- Heart of a lift table's foot-pumped ram: it links pump, cylinder and tank, holds the load, limits pressure and lets oil back.
- Datum: the cylinder's axis and the block's rear face.
- Front: cylinder with M50 x 1.5 thread and a 42 x 2 O-ring on its end; round it a tank tube, 76 mm bore and 80 mm outside, with a 71 x 3 O-ring.
- Rear: pump barrel, M26 x 1.5, 34 mm below the axis, on a 31 mm sealing ring; an 8 mm release pin, 14 mm left; two 10 mm support legs, 31 mm off centre.
- Top: a bracket on two M6 screws, 10 and 40 mm ahead and 34 mm left.
- Bought valves: a flow cartridge M14 x 1.5, balls of 5, 10, 6 and 3.5 mm, an M6 strainer.
- Pressure up to 30 MPa; mineral oil. 2,000 a year.

All passages are straight bores drilled from outside, so I start from a plain S355 block, 50 x 80 x 95 mm, with a turned spigot for the tank. Open ends take screw plugs.

Inlet and outlet balls share one stepped bore from the top, so one set-up reams both seats. The pump's port enters between them. The relief valve taps the same space through a 2 mm throat, so it spills pumped oil and never the load.

Returning oil passes the flow cartridge first, then the release ball, and reaches the tank through a cross gallery. The release pin's O-ring therefore sees only tank pressure.

At 30 MPa the cylinder's 46 mm seal pushes with 50 kN. Sixteen millimetres of M50 thread carry this at about 40 MPa in shear. Sealing faces are milled; the legs are welded on before the passages are drilled, so heat can't distort the seats.

The part in OpenSCAD (millimetres):

```openscad
// Valve block.

$fn = 96;

BLOCK_L = 50;
BLOCK_W = 80;
BLOCK_TOP = 40;
BLOCK_FOOT = -55;
SPIGOT_L = 12;
FLOOR_X = 44;
PORT_R = 31;
VALVE_Y = 14;
STACK_X = 32;
STACK_Y = -8;
GALLERY_X = 15;
SPIGOT_X = BLOCK_L + SPIGOT_L;
BARREL_Z = -34;
SUCTION_Z = -30;
RELIEF_Z = -22.5;
FLOW_X = 30;
CYLINDER_D = 50;
FINE = 1.5;
TANK_D = 80;
TANK_BORE = 76;
TANK_GROOVE = [71.2, 4];
SPIGOT_D = TANK_BORE - 0.2;
BARREL_THREAD = 26;
// drilled depths of the valve chambers
POCKET_L = 17;
OUTLET_L = 54;
INLET_L = 10;
FLOW_L = 28;
RELEASE_L = 21;
RELIEF_L = 34;
INLET_D = 7.5;  // guides the inlet ball, and its rim seats the outlet ball
PUSH_D = 8;
PUSH_LEAD_IN = 9.2;
MOUNT_SCREWS = [[10, 34], [40, 34]];
POINT = tan(31);  // a 118 degree drill's point, per mm of radius
X = [1, 0, 0];
Y = [0, 1, 0];
Z = [0, 0, 1];
PORT_SIDE = Z * cos(28) - Y * sin(28);
PORT_WAY = X * cos(31) + PORT_SIDE * sin(31);  // square to the pump chamber's conical floor
eps = 0.01;

// Each bore: at, along, diameter, depth, [thread major, pitch, tapped depth]
PUMP_PORT = [
    [POCKET_L + ((BARREL_THREAD - FINE) / 2 - 8.5) * POINT, 0, BARREL_Z] + PORT_SIDE * 8.5 - PORT_WAY,
    PORT_WAY, 4, 14
];  // from the pump to between the two balls
PASSAGES = [
    [[0, 0, BARREL_Z], X, BARREL_THREAD - FINE, POCKET_L, [BARREL_THREAD, FINE, 14.5]],  // pump chamber
    [[STACK_X, STACK_Y, BLOCK_TOP], -Z, 12.5, OUTLET_L, [14, FINE, 15]],  // outlet valve, under a DIN 908 plug
    [[SPIGOT_X, STACK_Y, SUCTION_Z], -X, 5, SPIGOT_X - STACK_X, [6, 1, 8]],  // suction from the tank, behind a strainer
    [[FLOOR_X, STACK_Y, 0], -X, 4, 8],  // delivery into the cylinder
    [[GALLERY_X, BLOCK_W / 2, 0], -Y, 7, BLOCK_W / 2 + PORT_R - 1.5, [8, 1, 11]],  // return gallery, behind a DIN 908 plug
    [[SPIGOT_X, -PORT_R, 0], -X, 5, SPIGOT_X - GALLERY_X],  // return to the tank
    [[FLOW_X, VALVE_Y, BLOCK_TOP], -Z, 12.5, FLOW_L, [14, FINE, 15]],  // flow valve
    [[FLOOR_X, 11, 14.5], -X, 3, 11],  // from the cylinder to the flow valve
    [[FLOOR_X, VALVE_Y, 0], -X, 6.8, RELEASE_L, [8, 1.25, 10]],  // release valve, shut off from the cylinder by its spring's stop
    [[STACK_X, BLOCK_W / 2, RELIEF_Z], -Y, 8.5, RELIEF_L, [10, 1.5, 13]],  // relief valve
    [[SPIGOT_X, 8, RELIEF_Z - 5], -X, 5, SPIGOT_X - STACK_X],  // from just behind its ball to the tank
    for (s = MOUNT_SCREWS) [[s[0], s[1], BLOCK_TOP], -Z, 5, 13, [6, 1, 10]]
];
SEATS = [  // reamed, each in line with its chamber
    [[STACK_X, STACK_Y, BLOCK_TOP - OUTLET_L], -Z, INLET_D, INLET_L],  // inlet valve
    [[STACK_X, STACK_Y, BLOCK_TOP - OUTLET_L - INLET_L], -Z, 4, 6],  // inlet throat
    [[FLOW_X, VALVE_Y, BLOCK_TOP - FLOW_L], -Z, 10, 7],  // the flow valve's nose, which opens into the release valve
    [[FLOOR_X - RELEASE_L, VALVE_Y, 0], -X, 4, 8],  // release throat
    [[STACK_X, BLOCK_W / 2 - RELIEF_L, RELIEF_Z], -Y, 2, 12]  // relief throat: it opens before the outlet ball, so it spills only what is pumped
];
PUSH_BORE = [[0, VALVE_Y, 0], X, PUSH_D, 14];

// A round piece about z, from its half section as diameter, z.
module turned(profile) {
    rotate_extrude()
        polygon([for (p = profile) [p[0] / 2, p[1]]]);
}

// Stands its children at a point, with their z along a direction.
module placed(at, along) {
    translate(at)
        rotate([0, acos(along[2] / norm(along)), atan2(along[1], along[0])])
            children();
}

// The room that a drill and a tap leave.
module drilled(at, along, d, depth, thread) {
    mouth = thread
        ? [[thread[0], -eps], [thread[0], thread[2]], [d, thread[2]]]
        : [[d, -eps]];
    placed(at, along)
        turned(concat([[0, -eps]], mouth, [[d, depth], [0, depth + d / 2 * POINT]]));
}

module spigot() {
    placed([BLOCK_L, 0, 0], X)
        turned([
            [0, -eps],
            [SPIGOT_D, -eps],
            [SPIGOT_D, SPIGOT_L - 1],
            [SPIGOT_D - 2, SPIGOT_L],
            [0, SPIGOT_L]
        ], $fn = 192);
}

module groove() {
    groove_floor = TANK_GROOVE[0];
    groove_width = TANK_GROOVE[1];
    placed([BLOCK_L + 4, 0, 0], X)
        linear_extrude(groove_width)
            difference() {
                circle(d = TANK_D, $fn = 192);
                circle(d = groove_floor, $fn = 192);
            }
}

// M50 x 1.5
module cylinder_room() {
    placed([FLOOR_X, 0, 0], X)
        cylinder(d = CYLINDER_D, h = SPIGOT_X - FLOOR_X + eps, $fn = 192);
}

// leads the pin's O-ring in
module lead_in() {
    placed([-eps, VALVE_Y, 0], X)
        cylinder(r1 = PUSH_LEAD_IN / 2 + eps, r2 = 0, h = PUSH_LEAD_IN / 2 + eps);
}

difference() {
    union() {
        translate([0, -BLOCK_W / 2, BLOCK_FOOT])
            cube([BLOCK_L, BLOCK_W, BLOCK_TOP - BLOCK_FOOT]);
        spigot();
    }
    groove();
    cylinder_room();
    for (p = concat(PASSAGES, SEATS, [PUMP_PORT, PUSH_BORE]))
        drilled(p[0], p[1], p[2], p[3], p[4]);
    lead_in();
}
```
